A gas vessel, 140 mm across and 28 kg, is screwed into an oil block at one end and would shake on that thread alone, because the whole unit tilts with a moving robot arm. About 445 mm from the thread it passes through a painted steel plate, 15 mm thick, in a hole of 149 mm. The second vessel stands beside it, 150 mm from centre to centre, and the plate is cut away between the two, so each hole is open toward the other over 70 mm. Fill the gap so that the vessel is held without rattling or rubbing on steel, under some 350 N sideways. Oil may drip on it. It is fitted by hand over the vessel's free end, and must not creep out of the hole. Each machine has two vessels, which makes 20 pieces a year.

The gap to the plate is 4.5 mm, and the vessel may be a little off centre, so a rigid ring would either rattle or load the thread. Rubber takes up both, and NBR stands the oil.

The sleeve is a plain tube, 147 mm outside and 137 inside. Stretched over the 140 mm vessel it grips by itself, and its 5 mm wall is squeezed by 8% in the hole, so it stays tight. Pressed over 140 × 15 mm, 350 N is only 0.17 MPa. Toward the other vessel just half that width of plate bears, which makes 0.33 MPa, still little for rubber.

A wall of 6 mm, with the outside at the hole's own 149 mm, can't be fitted by hand. Squeezed by a quarter, even soft NBR of 50 Shore A presses with some 0.8 MPa on 5900 mm² of rim, or 4.7 kN. With soap, at a friction of 0.1 on both faces, that takes over 900 N to push in, and two hands give some 400. The two sleeves, each 151.8 mm across when stretched, would also press on each other. So the outside is 147 mm, in NBR of 50 Shore A. The wall of 5 mm, squeezed by 8%, goes in with soap at some 320 N, and clears the other sleeve. It still presses with 0.27 MPa. The load adds to that on one side and takes off on the other, so even toward the other vessel 350 N takes off only some 0.15 MPa, and the vessel stays tight.

At 40 mm it is much longer than the plate is thick. The 12.5 mm that stands out on each side is not squeezed, so it bulges by 0.4 mm and keeps the sleeve from creeping out. With one section throughout, it is simply cut from tube. An extruded wall can vary by as much as the 0.4 mm that is squeezed, so the tube is cured on a mandrel and ground outside, to a wall within 0.1 mm. At its thickest it then takes some 390 N to push in, and at its thinnest it presses with 0.2 MPa, still more than the load takes off.

The part in OpenSCAD (millimetres):

```openscad
// Cradle sleeve.

$fn = 360;

ACCUMULATOR_D = 140;
CRADLE_SLEEVE = [147, ACCUMULATOR_D - 3, 40];  // NBR, 50 Shore A; 149.8 across when stretched on the vessel, in the plate's hole of 149
eps = 0.01;

module make_ring(outer_d, inner_d, length) {
    difference() {
        cylinder(d = outer_d, h = length);
        translate([0, 0, -eps])
            cylinder(d = inner_d, h = length + 2 * eps);
    }
}

make_ring(CRADLE_SLEEVE[0], CRADLE_SLEEVE[1], CRADLE_SLEEVE[2]);
```
